A servo motor drives a robot's wrist joint through two gear stages. This is the large gear of the first stage. It shares a shaft with the second stage's pinion.

- Shaft seat: 32.04 mm diameter, 23 mm long, ending at a shoulder. A round-ended key 10 mm wide and 18 mm long stands 3 mm out of it.
- Motor pinion: 16 teeth, module 1.25, 25° pressure angle, profile shift +0.3. It is 105 mm away and toothed from 1 mm beyond the shoulder to 21 mm behind it.
- The stage must give 9.5:1, with 0.03 to 0.05 mm of play, which is set by shifting the motor.
- A fixed ring lies 22 mm behind the shoulder. Nothing may reach further than 100 mm from the shaft's axis.
- The motor gives 13 N m lasting and 36 N m peak, in both directions, in an oil bath.

Two go into each robot, so 2,000 a year.

16 × 9.5 gives 152 teeth. At 105 mm between centres the two profile shifts must cancel, so this wheel gets −0.3. Its tip diameter is 191.75 mm, which stays inside the 100 mm radius.

It is 20 mm wide, 2 mm clear of the fixed ring and fully covered by the pinion. The peak tooth force is 36 / 0.010 = 3.6 kN, in both directions, so I use tempered 42CrMo4 with nitrided teeth. Without a quench the thin disc stays flat, and the hobbed flanks can run as they are.

The bore is 32 mm on a 32.04 mm seat. That press fit gives about 125 MPa of pressure and, on the face that the keyway leaves, holds some 410 N m at a friction of 0.12, against 36 × 9.5 = 342 N m at the peak. The keyway is broached, but its key is no second safeguard at the peak: on its straight flanks, 8 mm long and 3 mm high, 342 N m would press with about 890 MPa and crush it. So the fit must hold alone, and each bore is ground 0.04 to 0.05 mm smaller than its shaft's measured seat. The wheel goes on degreased and heated to 220 °C: pressed on cold with oil, at a friction of about 0.08, it would hold only some 270 N m and slip at the peak.

The sides are plain, so the blank is simply turned and several can be hobbed in a stack. The bore is ground last, true to the teeth.

The part in CadQuery (millimetres):

```python
"""Intermediate wheel."""

import math
import cadquery as cq

LAY_GEAR = (1.25, 152, -0.3)
PRESSURE_ANGLE, BACKLASH = 25, 0.02
LAY_WIDTH = 20
LAY_SEAT_D = 32
KEY = (10, 8, 18)
KEY_DEPTH = 5


def polar(radius, angle):
    return radius * math.cos(math.radians(angle)), radius * math.sin(math.radians(angle))


def tip_d(module, teeth, shift):
    return module * (teeth + 2 + 2 * shift)


def gear_outline(module, teeth, shift):
    """Involute teeth, the first on +x."""
    pitch_r, tip_r, pressure = module * teeth / 2, tip_d(module, teeth, shift) / 2, math.radians(PRESSURE_ANGLE)
    base_r, root_r = pitch_r * math.cos(pressure), tip_r - 2.25 * module
    thickness = module * (math.pi / 2 + 2 * shift * math.tan(pressure)) - BACKLASH
    low, high = (math.sqrt(r * r - base_r * base_r) for r in (root_r, tip_r))
    middle_r = math.hypot(base_r, (low + high) / 2)

    def roll(r):
        angle = math.acos(min(base_r / r, 1))
        return math.tan(angle) - angle

    def flank(r, k, side):
        half = thickness / (2 * pitch_r) + roll(pitch_r) - roll(r)
        return polar(r, k * 360 / teeth + side * math.degrees(half))

    profile = cq.Workplane("XY").moveTo(*flank(root_r, 0, -1))
    for k in range(teeth):
        if k:
            profile = profile.lineTo(*flank(root_r, k, -1))
        profile = (
            profile.threePointArc(flank(middle_r, k, -1), flank(tip_r, k, -1))
            .lineTo(*flank(tip_r, k, 1))
            .threePointArc(flank(middle_r, k, 1), flank(root_r, k, 1))
        )
    return profile.close()


def keyway_top(d, key, depth):
    """From the axis to the back of a hub's keyway, DIN 6885."""
    return d / 2 + key[1] - depth + 0.3


def keyway(d, key, depth, start, end):
    return (
        cq.Workplane("XY", origin=(0, 0, start))
        .box(keyway_top(d, key, depth), key[0], end - start, centered=(False, True, False))
    )


wheel = (
    gear_outline(*LAY_GEAR)
    .extrude(LAY_WIDTH)
    .faces(">Z")
    .workplane(origin=(0, 0, 0))
    .hole(LAY_SEAT_D)
    .edges(cq.selectors.RadiusNthSelector(0))
    .chamfer(0.5)
    .cut(keyway(LAY_SEAT_D, KEY, KEY_DEPTH, 0, LAY_WIDTH))
)

result = wheel
```
